Both ends of an electronics tube need closing against the sea at 200 m, 2.0 MPa, with half as much again in hand. One design should serve both ends, so make it 2,000 a year. The tube is 90 mm outside and 85 mm in the bore, opened to 86.2 mm over the first 5.6 mm, from where it tapers back to 85 mm at 7.2 mm from the end. Three 3.2 mm radial holes, one at the top and the others at 120°, lie 3.5 mm from its end. Ten fittings, nearly all electrical, with M8 x 1 threads 7 mm long must pass through each closure. Their locking rings are up to 14 mm wide and are turned by hand. Inside, a board tray is held by two M3 screws, 10 mm each side of the axis and 18 mm below it, against a face 7 mm inside the tube's end.

At 3.0 MPa the sea pushes the closure inward with 3 x π x 42.5² = 17 kN. I turn it from 6061-T6, then drill and tap the ports on a mill and hard anodise it.

The plate is 9 mm thick over a 76 mm recess. Its stress is 1.24 x 3 x (38/9)² = 66 MPa, or about 110 MPa where 8 mm ports at 20 mm pitch leave 60% of the metal. That pitch also leaves at least 6 mm between locking rings. A flange bears on the tube's end and takes the 17 kN, so the three radial M3 screws only keep the cap from coming out.

A 17 mm spigot carries two O-rings of 2 mm cord, squeezed 22%. Both lie beyond the tube's widened mouth, so neither is dragged over a screw hole. The tray's holes stay blind, with 1.75 mm of metal beyond the drill's point.

CAD program (CadQuery, mm):

```python
"""End cap."""

import math
import cadquery as cq

SIDES = (1, -1)
TUBE_R = 45
TUBE_WALL = 2.5
SEAL_BORE_R, SPIGOT, CAP_FLANGE, CAP_PLATE, CAP_RECESS_R = TUBE_R - TUBE_WALL, 17, 2, 9, 38
CAP_GROOVES, CAP_GROOVE_W, CAP_GROOVE_R = (8.2, 12.4), 2.7, 40.95
TUBE_RELIEF_R, TUBE_RELIEF = 43.1, 5.6  # the O-rings pass the screw holes untouched
CAP_SCREW_Z, CAP_SCREW_ANGLES = -3.5, (90, 210, 330)
PORT_PITCH = 20
PORT_ROW = round(PORT_PITCH * math.sin(math.radians(60)), 1)
PORT_USE = {
    "motor 1": (-1, 0.5, 0), "motor 2": (-1, -0.5, 0), "motor 3": (-1, 1, -1), "motor 4": (-1, -1, -1), "motor 5": (1, 0.5, 0), "motor 6": (1, 0, -1),
    "battery 1": (1, 1.5, 0), "battery 2": (1, -1.5, 0),
    "lamp 1": (-1, 1, 1), "lamp 2": (-1, -1, 1), "lamp 3": (-1, 1.5, 0), "lamp 4": (-1, -1.5, 0), "camera": (-1, 0, 1),
    "hub": (1, -1, 1), "beacon": (1, 1, 1), "tether": (1, 0, 1), "sonar": (1, -0.5, 0),
    "compass": (-1, 0, -1), "test": (1, 1, -1), "depth": (1, -1, -1),
}
PORTS = [(column * PORT_PITCH, row * PORT_ROW) for end, column, row in PORT_USE.values() if end > 0]
TRAY_SCREWS = [(s * 10, -18) for s in SIDES]


def turned(points):
    return cq.Workplane("XZ").polyline(points).close().revolve(360, (0, 0, 0), (0, 1, 0))


def blind(d, start, way, depth, core):
    """A tapped hole with its point, whose drill goes 1 deeper."""
    r, end = core / 2, depth + 1
    hole = turned([(0, -1), (d / 2, -1), (d / 2, depth), (r, depth), (r, end), (0, end + 0.6 * r)])
    return cq.Workplane(obj=hole.val().moved(cq.Plane(origin=start, normal=way).location))


def groove(root, outer, start, end):
    return turned([(root, start), (outer + 1, start), (outer + 1, end), (root, end)])


def radial(angle):
    return cq.Vector(math.cos(math.radians(angle)), math.sin(math.radians(angle)), 0)


END_CAP_R, END_CAP_STEP_R, CAP_SCREW_TAP = SEAL_BORE_R - 0.04, TUBE_RELIEF_R - 0.06, 5  # both radii are e8, in the tube's bore and in its mouth
END_CAP_OUTSIDE = [
    (END_CAP_R - 0.4, -SPIGOT), (END_CAP_R, 1 - SPIGOT), (END_CAP_R, -TUBE_RELIEF - 0.4), (END_CAP_STEP_R, 0.2 - TUBE_RELIEF), (END_CAP_STEP_R, 0),
    (TUBE_R, 0), (TUBE_R, CAP_FLANGE - 0.4), (TUBE_R - 0.4, CAP_FLANGE),
]
END_CAP_INSIDE = [(0, CAP_FLANGE), (0, CAP_FLANGE - CAP_PLATE), (CAP_RECESS_R, CAP_FLANGE - CAP_PLATE), (CAP_RECESS_R, -SPIGOT)]

cap = turned(END_CAP_OUTSIDE + END_CAP_INSIDE)
for z in CAP_GROOVES:
    cap = cap.cut(groove(CAP_GROOVE_R, END_CAP_R, -z - CAP_GROOVE_W, -z))
cap = cap.faces(">Z").workplane(origin=(0, 0, 0)).pushPoints(PORTS).hole(8)
for a in CAP_SCREW_ANGLES:
    cap = cap.cut(blind(3, radial(a) * END_CAP_STEP_R + cq.Vector(0, 0, CAP_SCREW_Z), radial(a) * -1, CAP_SCREW_TAP, 2.5))
for x, y in TRAY_SCREWS:
    cap = cap.cut(blind(3, (x, y, CAP_FLANGE - CAP_PLATE), (0, 0, 1), 5.5, 2.5))

result = cap
```
